Three corners of our coating machine's cabinet need something to hide the screws that hold the corner trims. Each trim has a flat outer face 48.5 mm wide and, with its end cap, 1,510 mm tall. A groove 12 mm wide runs the full height, its middle 15 mm from one long edge. Six screws sit in it, their heads about 9 mm below the face.

The next machine in the line stands close, so stay within 3 mm of that face. The cover carries no load beyond a passing sleeve or a cleaning cloth. It comes off only when a side panel has to be removed, which is rare. The machine stands indoors in an electronics factory. We need 600 a year.

The cover only has to hide a groove, so the question is whether to fill the groove or cover the face. An insert 12 mm wide would need a snap-in section and would leave two long joints in view. A flat strip over the whole face, 48.5 x 1,510 mm, leaves none and needs no tool.

I laser-cut it from 1.5 mm aluminium sheet, which keeps it inside the 3 mm allowed. The screw heads lie well below the face, so the back stays flat and needs no relief. Double-sided tape on the two lands beside the groove holds it: there is no load to carry, and any screw through the strip would be one more to hide. The price is that the strip must be peeled off to reach the screws, which is acceptable for a rare job. It has no holes and no handed features, so one part fits all three corners.

CAD program (CadQuery, mm):

```python
"""Trim strip. Hides the trim's screws; held by tape."""

import cadquery as cq

DEPTH = 1512
HEIGHT = 1640
SHEET = 1.5
SKIN_Y = DEPTH / 2
KICK_Z = 130
TRIM_Y = 690
TRIM_BEVEL = 17.5

result = cq.Workplane("XY").box(
    SKIN_Y - TRIM_BEVEL - TRIM_Y,
    HEIGHT - KICK_Z,
    SHEET,
    centered=(True, True, False),
)
```
